Eight of these connect the 2 mm steel deck of a measuring machine to the posts of its stand. At each post a flat steel cap, 5 mm thick and 20 mm deep, lies 10 mm below the deck sheet. An M6 × 14 screw comes up through it, in a hole wide enough to take up the scatter of a welded stand. The screw must hold firmly but never reach the sheet, whose top is in full view. A cover flange beside the post leaves an opening 50 mm wide along the wall; on the outer side the flange's edge runs 2 mm from the cap's side and 0.5 mm under the sheet. The deck weighs about 26 kg with its ribs, and a hand may lean on it with 100 N. That makes 480 pieces a year.

The gap between cap and sheet is 10 mm, so a piece of 10 mm S235 plate fills it without machining a face.

The M6 thread goes right through its middle. Of the 14 mm screw, 5 mm lies in the cap and 9 mm in the thread, which leaves 1 mm to the sheet. That is one and a half diameters of thread, and each point carries only about 32 N of deck, plus at worst the 100 N of a hand.

The outline is 40 × 20 mm: as deep as the cap, and 5 mm clear of the cover flange on either side. It is welded to the sheet along its two short ends, each with 14 mm of straight edge. A 3 mm bead on the outer long side would foul the flange, which is only 2 mm away there. Even if all 132 N hung on the two end beads, with a 1.4 mm throat and 39 mm² in all, they would see under 4 N/mm².

It is laser-cut and tapped. The corners have 3 mm radii, so powder paint holds on them.

The model, in CadQuery:

```python
"""Deck lug."""

import cadquery as cq

POST_WIDTH = 40
POST_DEPTH = 20
DECK_LUG = 10
LUG_CORNER = 3

result = (
    cq.Workplane("XY")
    .box(POST_WIDTH, POST_DEPTH, DECK_LUG, centered=(True, True, False))
    .edges("|Z")
    .fillet(LUG_CORNER)
    .faces(">Z")
    .workplane(origin=(0, 0, DECK_LUG))
    .hole(6)
)
```
